In a hobby servo's gear train, this gear takes the drive from an acetal pinion high up and hands it to an acetal output wheel lower down. It turns freely on a fixed steel pin, 1.5 mm thick, greased, at about 112 rpm. Heights from the collar it rests on (z 0, 2.3 across):
- Driver: 8 teeth, module 0.5, 25 degrees, shift +0.3, axis 9.0 away, z 4.15 to 7.05; ratio 3.5. Its hub below is 5.6 across.
- Driven wheel: 27 teeth, module 0.6, 25 degrees, shift -0.25, axis 11.4 away, z -0.2 to 4.15; its shaft above is 7.4 across.
- The pin's upper seat is a boss, 3.2 across, that comes down to z 5.45; the ceiling is at z 7.6.
- Torque at stall: 0.13 N m, for seconds.
- Needed: 300,000 a year.

Both mating gears are acetal, so this gear is nylon, PA6: unlike plastics wear each other less. It is moulded in one piece, pinion below and wheel on top.

The ratio gives 28 teeth on the wheel, and the 11.4 mm centre distance gives 11 on the pinion. At 0.13 N m the pinion's teeth carry at most 0.13 N m / 3.3 mm = 39 N, so the pinion is 4.55 mm long and covers the driven wheel's upper face. The wheel carries 19 N and is 2.5 mm wide. It starts 0.4 mm above the driven wheel.

A dish in the top, 3.8 mm wide and 1.8 mm deep, lets the boss reach inside the gear. That saves height and leaves 0.2 mm of float. The bore is 1.55 mm, for 0.025 mm of play a side, and bears on 5.1 mm of the pin, above a 0.15 mm chamfer.

A ring recess thins the wheel's web to 1.7 mm. The gate is sunk 0.35 mm, so its stub can't rub.

The part in CadQuery (millimetres):

```python
"""Third gear."""

from math import acos, cos, pi, radians, sin, tan
import cadquery as cq

CLOSE = 0.025
FINE_CHAMFER = 0.15
INSIDE_R = 0.3
STAGES = [(0.3, 9, 51, 0.4), (0.3, 10, 50, 0.4), (0.5, 8, 28, 0.3), (0.6, 11, 27, 0.25)]  # 243 to 1 in all
TOOTH_FORMS = [(20, 1.25, 0.95), (20, 1.25, 0.95), (25, 1.15, 0.9), (25, 1.15, 0.95)]
BACKLASH = 0.12  # in modules
THIRD_WHEEL_H, THIRD_H = 2.5, 7.05
THIRD_HUB, THIRD_DISH, THIRD_RECESS = 8.3, (3.8, 1.8), 0.8
RIM_T = 1.1
GATE_POCKET, GATE_DEPTH = (1.8, 1.2), 0.35  # the cluster gears' pin gates are sunk, so that their stubs clear the case
THIRD_GATE_X = THIRD_DISH[0] / 2 + 1
PIN_D = 1.5
GEAR_BORE = PIN_D + 2 * CLOSE


def polar(radius, angle):
    return radius * cos(angle), radius * sin(angle)


def gear_radii(stage, teeth, shift):
    """Root and tip radius; a pinion's tips are shortened to keep a land."""
    module, pinion_teeth, _, _ = STAGES[stage]
    _, dedendum, pinion_addendum = TOOTH_FORMS[stage]
    addendum = pinion_addendum if teeth == pinion_teeth else 1
    return module * (teeth / 2 - dedendum + shift), module * (teeth / 2 + addendum + shift)


def gear_outline(stage, teeth, shift, z):
    """Involute spur teeth with round roots; the first tooth lies on +x."""
    module, alpha = STAGES[stage][0], radians(TOOTH_FORMS[stage][0])
    root, tip = gear_radii(stage, teeth, shift)
    base = module * teeth / 2 * cos(alpha)
    foot = max(base, root + 0.3 * module)

    def half_tooth(radius):
        roll = acos(base / radius)
        return (pi / 2 + 2 * shift * tan(alpha) - BACKLASH / 2) / teeth + tan(alpha) - alpha - tan(roll) + roll

    flank, pitch = (foot, (foot + tip) / 2, tip), 2 * pi / teeth
    outline = cq.Workplane("XY", origin=(0, 0, z)).moveTo(*polar(foot, -half_tooth(foot)))
    for k in range(teeth):
        middle = k * pitch
        rising = [polar(r, middle - half_tooth(r)) for r in flank]
        falling = [polar(r, middle + half_tooth(r)) for r in reversed(flank)]
        outline = (
            outline.threePointArc(rising[1], rising[2])
            .threePointArc(polar(tip, middle), falling[0])
            .threePointArc(falling[1], falling[2])
            .threePointArc(polar(root, middle + pitch / 2), polar(foot, middle + pitch - half_tooth(foot)))
        )
    return outline.close()


def wheel_outline(stage, z):
    _, _, teeth, shift = STAGES[stage]
    return gear_outline(stage, teeth, -shift, z)


def pinion_outline(stage, z):
    _, teeth, _, shift = STAGES[stage]
    return gear_outline(stage, teeth, shift, z)


def web_recess(stage, hub_d, face_z, depth):
    """The ring between a wheel's hub and its rim, sunk up from the wheel's face, with a rounded floor."""
    _, _, teeth, shift = STAGES[stage]
    return (
        cq.Workplane("XY", origin=(0, 0, face_z))
        .circle(gear_radii(stage, teeth, -shift)[0] - RIM_T)
        .circle(hub_d / 2)
        .extrude(depth)
        .faces(">Z")
        .edges()
        .fillet(INSIDE_R)
    )


def dish(diameter, depth, z):
    """A round recess sunk down from a face, with a rounded floor."""
    return (
        cq.Workplane("XY", origin=(0, 0, z - depth))
        .circle(diameter / 2)
        .extrude(depth)
        .faces("<Z")
        .edges()
        .fillet(INSIDE_R)
    )


def gate_pocket(x, z):
    """The dimple round a pin gate, sunk down from a face."""
    return cq.Workplane(
        obj=cq.Solid.makeCone(
            GATE_POCKET[0] / 2, GATE_POCKET[1] / 2, GATE_DEPTH, cq.Vector(x, 0, z), cq.Vector(0, 0, -1)
        )
    )


wheel_z = THIRD_H - THIRD_WHEEL_H
gear = (
    pinion_outline(3, 0)
    .extrude(wheel_z)
    .union(wheel_outline(2, wheel_z).extrude(THIRD_WHEEL_H))
    .cut(web_recess(2, THIRD_HUB, wheel_z, THIRD_RECESS))
    .cut(dish(THIRD_DISH[0], THIRD_DISH[1], THIRD_H))
    .cut(gate_pocket(THIRD_GATE_X, THIRD_H))
    .cut(cq.Workplane("XY").circle(GEAR_BORE / 2).extrude(THIRD_H))
)
gear = gear.faces("<Z").edges(cq.selectors.NearestToPointSelector((0, 0, 0))).chamfer(FINE_CHAMFER)

result = gear
```
